This shaft carries torque between the second and third stages of a servo gearbox: 21 N m rated, 62 N m peak, at 300 rpm, both ways, in oil. We need 3,000 a year. Positions are along the shaft from the gearbox's middle plane.

- It drives a 45-tooth wheel at 3:1: module 1.5, helix 8.7 degrees right hand, profile shift -0.3, from -3.5 to 15.5, axes 45.5 mm apart.
- It is driven by a wheel with a 16.00 mm bore, from -21.5 to -12.5, helix 20 degrees left hand, pitch radius 27.1, with a key 5 x 5 x 10 sunk 3 mm.
- It runs directly in two drawn-cup needle bearings for 15 mm. Their mouths are at 17.2 and -22.95, and each is 12 mm long; the second has a closed floor at -33.95.
- Thrust washers, 15 x 28 x 1, lie against the shaft at 16 and the wheel at -21.5. End play is 0.25 mm.
- A gear passes 13.7 mm from the axis between -12 and -5.6.

At 3:1 the pinion has 15 teeth, and at 26.7 mm across its tips it is cut into the shaft itself. A shift of +0.3 avoids undercut and matches the wheel's -0.3. Its left-hand 8.7 degree helix has the same lead as the 20 degree wheel's, so the two thrusts of about 0.8 kN at peak cancel, and plain washers suffice at the ends.

The needles run on the shaft, so both 14.99 mm journals must be hard. 16MnCr5, case hardened 0.4 mm deep and ground, serves teeth and raceways alike.

Between wheel and pinion the body is 19.5 mm. That is under the tooth root of 19.9 mm, so the hob runs out freely, and it still gives the wheel a shoulder. The wheel's seat is 16.045 mm, a press fit. Peak shear at its run-out groove is about 84 MPa before the keyseat's notch.

The shaft ends 0.55 mm short of the closed cup's floor, so 0.3 mm remains when the play is used up.

The part in build123d (millimetres):

```python
"""Second shaft."""

import math
from build123d import *

LEAD_IN = 0.5
PRESSURE_ANGLE, MODULE, HELIX = 20, 1.5, 20
BACKLASH = 0.04  # off each gear's teeth
SECOND_WHEEL = dict(teeth=34, shift=-0.3, helix=-HELIX, z=(-21.5, -12.5))
SECOND_PINION_TEETH = 15
SECOND_LEAD = math.pi * MODULE * SECOND_WHEEL["teeth"] / math.sin(math.radians(HELIX))
OUTPUT_HELIX = math.degrees(math.asin(math.pi * MODULE * SECOND_PINION_TEETH / SECOND_LEAD))
SECOND_PINION = dict(teeth=SECOND_PINION_TEETH, shift=0.3, helix=-OUTPUT_HELIX, z=(-4, 16))


def pitch_r(gear):
    return MODULE * gear["teeth"] / 2 / math.cos(math.radians(gear["helix"]))


def tip_r(gear):
    return pitch_r(gear) + MODULE * (1 + gear["shift"])


def polar(r, degrees, about=(0, 0)):
    return (about[0] + r * math.cos(math.radians(degrees)), about[1] + r * math.sin(math.radians(degrees)))


def slope(degrees):
    return math.tan(math.radians(degrees))


NEEDLE_D = 15
CUP_W = 12
CUP_WALL = 1
THRUST_T = 1
WHEEL_KEY = (5, 5, 10, 3, 2.3)
WHEEL_PRESS = 0.045
H6 = 0.01  # a needle bearing's journal under its size
RELIEF_W, RELIEF_DEPTH = 1.3, 0.25  # run-out for the grinding wheel
SECOND_END_PLAY = 0.25  # this shaft has no shim, and floats between its thrust washers
SECOND_NEAR_Z, SECOND_FAR_Z = SECOND_PINION["z"][1] + THRUST_T, SECOND_WHEEL["z"][0] - THRUST_T - SECOND_END_PLAY  # seats of the thrust washers
CUP_SINK = 0.2
WHEEL_SEAT_D = 16
SECOND_BODY_D = 19.5


def level(z):
    return Plane.XY.offset(z)


def section(points):
    """A half section (radius, z), to be revolved about Z."""
    with BuildSketch(Plane.XZ) as half:
        with BuildLine():
            Polyline(*points, close=True)
        make_face()
    return half.sketch


def shaft_outline(start, steps, stock=0):
    """The outside of a stepped shaft as (radius, z), with a lead-in on every step; stock is left on the ground seats."""
    radii, points = [0, *[d / 2 for d, _, _ in steps], 0], []
    for k, (d, end, ground) in enumerate(steps):
        r, over, ends = d / 2, stock if ground else 0, []
        for z, way, other in ((start, 1, radii[k]), (end, -1, radii[k + 2])):
            c = r - other if r - other < 0.9 else min(LEAD_IN, 0.4 * (r - other), 0.4 * (end - start))
            ends.append([(r - c, z), (r + over, z + way * (c + over))] if c > 0.1 else [(r + over, z)])
        points += [p for p in ends[0] + ends[1][::-1] if not points or math.dist(p, points[-1]) > 0.001]
        start = end
    return points


def reliefs(start, steps):
    """The run-out groove where a ground seat meets a shoulder, as (root diameter, from, to)."""
    grooves = []
    for k, (d, end, ground) in enumerate(steps):
        if ground and k and steps[k - 1][0] > d + 0.1:
            grooves.append((d - 2 * RELIEF_DEPTH, start, start + RELIEF_W))
        if ground and k + 1 < len(steps) and steps[k + 1][0] > d + 0.1:
            grooves.append((d - 2 * RELIEF_DEPTH, end - RELIEF_W, end))
        start = end
    return grooves


def turned(outline, grooves=()):
    """A turned shaft, from its outline and its grooves."""
    with BuildPart() as shaft:
        revolve(section([(0, outline[0][1]), *outline, (0, outline[-1][1])]), axis=Axis.Z)
        for d, a, b in grooves:
            revolve(section([(d / 2, a), (d / 2 + 3, a), (d / 2 + 3, b), (d / 2, b)]), axis=Axis.Z, mode=Mode.SUBTRACT)
    return shaft.part


def key_plane(seat_d, key, z, angle=0):
    """The floor of a keyseat, with x along the shaft."""
    return Plane((*polar(seat_d / 2 - key[3], angle), z), x_dir=(0, 0, 1), z_dir=(*polar(1, angle), 0))


def key_outline(plane, key):
    with BuildSketch(plane) as outline:
        SlotOverall(key[2], key[0])
    return outline.sketch


def keyseat(plane, key):
    with BuildPart() as seat:
        extrude(key_outline(plane, key), amount=key[1] + 2)
    return seat.part


def twist(gear, z):
    """How far the teeth have turned between the gear's lower face and z, in degrees."""
    return math.degrees((z - gear["z"][0]) * slope(gear["helix"]) / pitch_r(gear))


def tooth_gaps(gear):
    """The gaps of an involute helical gear; a tooth points to +X at the lower face."""
    teeth, (low, high), r = gear["teeth"], gear["z"], pitch_r(gear)
    pressure = math.atan(slope(PRESSURE_ANGLE) / math.cos(math.radians(gear["helix"])))
    base, root, outside = r * math.cos(pressure), r - MODULE * (1.25 - gear["shift"]), tip_r(gear) + 0.3

    def half_gap(radius):
        roll = math.acos(min(base / radius, 1))
        tooth = (math.pi / 2 + 2 * gear["shift"] * slope(PRESSURE_ANGLE)) / teeth - BACKLASH / 2 / r
        return 180 / teeth - math.degrees(tooth + math.tan(pressure) - pressure - math.tan(roll) + roll)

    middle = 180 / teeth + twist(gear, low - 0.2)
    radii = [root + (outside - root) * (k / 6) ** 1.3 for k in range(7)]
    flanks = [[polar(radius, middle + side * half_gap(radius)) for radius in radii] for side in (-1, 1)]
    with BuildSketch(level(low - 0.2)) as gap:
        with BuildLine():
            Spline(*flanks[0])
            Line(flanks[0][-1], flanks[1][-1])
            Spline(*flanks[1])
            Line(flanks[1][0], flanks[0][0])
        make_face()
    one = Solid.extrude_linear_with_rotation(gap.sketch.face(), (0, 0, 0), (0, 0, high - low + 0.4), twist(gear, high + 0.4))
    return [one.rotate(Axis.Z, 360 * k / teeth) for k in range(teeth)]


JOURNAL_L = CUP_W - CUP_WALL - 0.2  # the needles run on the hardened shaft
CUP_FLOOR_Z, CUP_FLOOR_GAP = SECOND_FAR_Z - CUP_SINK - CUP_W + CUP_WALL, 0.3  # the shaft stays off the closed cup's floor at the end of its play
SECOND_SHAFT = (CUP_FLOOR_Z + CUP_FLOOR_GAP + SECOND_END_PLAY, [(NEEDLE_D - H6, SECOND_WHEEL["z"][0] + 0.2, True), (WHEEL_SEAT_D + WHEEL_PRESS, SECOND_WHEEL["z"][1], True), (SECOND_BODY_D, SECOND_PINION["z"][0], False), (2 * tip_r(SECOND_PINION), SECOND_PINION["z"][1], False), (NEEDLE_D - H6, SECOND_NEAR_Z + JOURNAL_L + 1, True)])
WHEEL_KEY_PLANE = key_plane(WHEEL_SEAT_D, WHEEL_KEY, SECOND_WHEEL["z"][0] + 1.2 + WHEEL_KEY[2] / 2)

with BuildPart() as shaft:
    add(turned(shaft_outline(*SECOND_SHAFT), reliefs(*SECOND_SHAFT)))
    add(tooth_gaps(SECOND_PINION), mode=Mode.SUBTRACT)
    add(keyseat(WHEEL_KEY_PLANE, WHEEL_KEY), mode=Mode.SUBTRACT)

result = shaft.part
```
